- The rotating disc that brings one of four objectives into a microscope's light path, with a click.
- It turns on an axis tilted 20° from the vertical. The objective in use must stand upright.
- Heights in mm along that axis from the objectives' shoulders, whose centres lie 20 mm out.
- Objectives: RMS thread 20.32 x 0.706, 4.5 long, 23 mm flange, 80 g each, 13 mm bore. All must focus at the same height.
- Bearing below: 18 steel balls of 3 mm on a 61 mm circle, their tops at -12. They run round a fixed 57.96 mm spigot.
- Stud: 5.98 mm shoulder, 10 mm head with its underside at -0.3. A 12 mm spring washer beneath gives 25 N when 0.7 high.
- Detent: a 4 mm ball pushes up at 24.5 mm radius, 135° round the axis from the objective in use, with 4.8 N when its top is at -10.7 and 7.1 N when it is at -11.4.
- Turning may take 0.3 N m at most.
- Spilt medium, ethanol. 400 a year.

Four objectives have to repeat their position and height, so the bearing, the stud hole and the outside are turned about one axis. The four seats are then cut at the same 20° tilt and one height.

- **Seats:** each is faced 28.5 mm across, with 5.5 mm of RMS thread for the objective's 4.5 mm and a 14 mm light hole below. The tilt cancels the axis's own, so the objective in front stands upright.
- **Bearing:** a flat race inside a 64.04 mm skirt. The balls carry the disc but leave it 0.08 mm of play round the spigot (64.04 − 57.96 − 2 × 3). The stud leaves 0.05 mm (6.03 − 5.98), so it is the stud that centres the disc.
- **Stud:** a 6.03 mm hole, and a recess whose floor at -1 leaves the spring washer its 0.7 mm.
- **Clicks:** four radial V notches with 45° flanks, 2.1 mm deep. The peak is about 244 N mm (24.5 × 1.4 × 7.1); bearing drag adds some 22, within 300.
- **Grip:** 48 flutes, 0.5 mm deep, round the 70 mm rim.

Brass cuts clean fine threads and runs well on steel. Chrome protects it from spills.

The part in CadQuery (millimetres):

```python
"""Turret disc."""

import cadquery as cq

TILT = 20
TURRET_R = 20
TURRET_D = 70
RACE_D = 61
BALL = 3
RMS = 20.32
NOSE_FACE, NOSE_CORE, NOSE_LIGHT, NOSE_DEEP, NOSE_TAPPED = 28.5, 19.6, 14, 7, 5.5
FLUTE_D, FLUTE_OUT = 4, 1.5  # grip flutes, and how far their centres lie outside the rim
DISC_UNDER = -12
DETENT_R = 24.5
TURRET_FLUTES = 48
DETENT_DEEP = 2.1
DETENT_L = 2
DISC = ([(TURRET_D - 1, -14.5), (TURRET_D, -14), (TURRET_D, -3.9), (26.6, 4)],
        [(RACE_D + BALL + 0.04, -14.5), (RACE_D + BALL + 0.04, DISC_UNDER), (6.03, DISC_UNDER), (6.03, -1), (12.6, -1), (12.6, 4)])
NOSE = [(NOSE_LIGHT, -20), (NOSE_LIGHT, -NOSE_DEEP), (NOSE_CORE, -NOSE_DEEP), (NOSE_CORE, -NOSE_TAPPED), (RMS, -NOSE_TAPPED), (RMS, 0), (NOSE_FACE, 0), (NOSE_FACE, 8)]  # the hole for an objective


def turned(outside, bore=()):
    """A round piece."""
    inside = bore or [(0, outside[0][1]), (0, outside[-1][1])]
    points = [(d / 2, z) for d, z in [*outside, *inside[::-1]]]
    return cq.Workplane("XZ").polyline(points).close().revolve(360, (0, 0, 0), (0, 1, 0))


def vee(length, depth):
    """What a 90 degree cutter sweeps as its point runs along x."""
    groove = (
        cq.Workplane("YZ")
        .polyline([(0, 0), (depth, depth), (-depth, depth)])
        .close()
        .extrude(length / 2, both=True)
    )
    cone = cq.Workplane(obj=cq.Solid.makeCone(0, depth, depth)).rotate((0, 0, 0), (0, 0, 1), 90)
    for x in (-length / 2, length / 2):
        groove = groove.union(cone.translate((x, 0, 0)))
    return groove


disc = turned(*DISC)

nose = turned(NOSE).rotate((0, 0, 0), (1, 0, 0), TILT).translate((0, -TURRET_R, 0))
for k in range(4):
    disc = disc.cut(nose.rotate((0, 0, 0), (0, 0, 1), 90 * k))

detent = (
    vee(DETENT_L, DETENT_DEEP)
    .rotate((0, 0, 0), (1, 0, 0), 180)
    .translate((DETENT_R, 0, DISC_UNDER + DETENT_DEEP))
)
for k in range(4):
    disc = disc.cut(detent.rotate((0, 0, 0), (0, 0, 1), 45 + 90 * k))

flutes = (
    cq.Workplane("XY")
    .polarArray(TURRET_D / 2 + FLUTE_OUT, 0, 360, TURRET_FLUTES)
    .circle(FLUTE_D / 2)
    .extrude(20, both=True)
)
disc = disc.cut(flutes)

result = disc
```
